This piece carries a motor's brush, presses it on the commutator and feeds it current. Coordinates are in mm from the motor's axis, with z = 0 at mid-brush.
- Commutator: 9 mm diameter. The brush lies along +x and its back is at x = 9. A tail 2.4 mm wide (y), 3.2 mm (z) and 2 mm long projects from the back.
- Terminal: a flat face at y = −11.7, 8.4 mm wide about x = 0, with two 1.3 mm holes 3.6 mm apart at z = 0.
- Room: within 15.4 mm of the axis; a floor lies at z = 3.7.
- Brush force about 0.9 N. Current 1.2 A, and 4.6 A for two seconds.
- The brush must be fitted without solder or glue. 40,000 pieces a year.

One strip has to be spring, conductor and brush holder, so I use phosphor bronze, 0.2 mm thick and 6 mm wide, blanked and formed on a multi-slide. At 1.2 A its full section carries only 1 A/mm².

It is an L. The foot lies flat on the terminal, with two 1.3 mm rivet holes that also keep it from turning. A bend of 2 mm inside radius leads to an arm along the brush's back at x = 9. The arm is formed about 12° further in than it sits, which I estimate gives the 0.9 N.

The brush is held by two jaws bent out of a window in the arm, so they cost no extra metal. They stand 1.5 mm high and are 2.34 mm apart when free. The 2.4 mm tail springs them open as it is pressed in, and they grip and make contact together. The leaf's 6 mm width leaves 0.7 mm to the floor.

The model, in CadQuery:

```python
"""Brush leaf. Round the motor's axis, with z = 0 at the middle of the brush."""

import cadquery as cq

BODY_D = 36
FIT = 0.2  # play between moulded, drawn, punched or drilled faces
CAN_R = BODY_D / 2
BRUSH_TAIL = (2.4, 3.2, 2)  # across, along the axis, long
LEAF_T, LEAF_W, LEAF_BEND_R, LEAF_TIP = 0.2, 6, 2, 3.5
JAW_W, JAW_H, JAW_BEND_R = 2.7, 1.5, 0.4  # two jaws, bent out of the leaf's window, grip the brush's tail
JAW_GAP = BRUSH_TAIL[0] - 0.06  # free; the tail springs each aside with 7 N
LEAF_WINDOW = (4, BRUSH_TAIL[1] + FIT / 2)
LEAF_X, LEAF_Y = 9, 11.5  # inner faces of its brush arm and its root
TERMINAL_HEAD_W = 8.4
RIVET_PITCH = 3.6
RIVET_HOLE = 1.3

x, y = LEAF_X + LEAF_T, LEAF_Y + LEAF_T
grip, root, tip = JAW_GAP / 2, LEAF_WINDOW[0] / 2, LEAF_X + JAW_H

leaf = (
    cq.Workplane("XY")
    .moveTo(-TERMINAL_HEAD_W / 2, -y)
    .lineTo(LEAF_X - LEAF_BEND_R, -y)
    .tangentArcPoint((x, LEAF_BEND_R - LEAF_Y), relative=False)
    .lineTo(x, LEAF_TIP)
    .lineTo(LEAF_X, LEAF_TIP)
    .lineTo(LEAF_X, LEAF_BEND_R - LEAF_Y)
    .tangentArcPoint((LEAF_X - LEAF_BEND_R, -LEAF_Y), relative=False)
    .lineTo(-TERMINAL_HEAD_W / 2, -LEAF_Y)
    .close()
    .extrude(LEAF_W / 2, both=True)
)
window = cq.Workplane("YZ").rect(*LEAF_WINDOW).extrude(CAN_R)
jaw = (
    cq.Workplane("XY")
    .moveTo(LEAF_X, root)
    .lineTo(LEAF_X, grip + LEAF_T + JAW_BEND_R)
    .tangentArcPoint((x + JAW_BEND_R, grip), relative=False)
    .lineTo(tip, grip)
    .lineTo(tip, grip + LEAF_T)
    .lineTo(x + JAW_BEND_R, grip + LEAF_T)
    .tangentArcPoint((x, grip + LEAF_T + JAW_BEND_R), relative=False)
    .lineTo(x, root)
    .close()
    .extrude(JAW_W / 2, both=True)
)
rivet_holes = (
    cq.Workplane("XZ")
    .rarray(RIVET_PITCH, 1, 2, 1)
    .circle(RIVET_HOLE / 2)
    .extrude(CAN_R)
)

result = leaf.cut(window).union(jaw).union(jaw.mirror("XZ")).cut(rivet_holes)
```
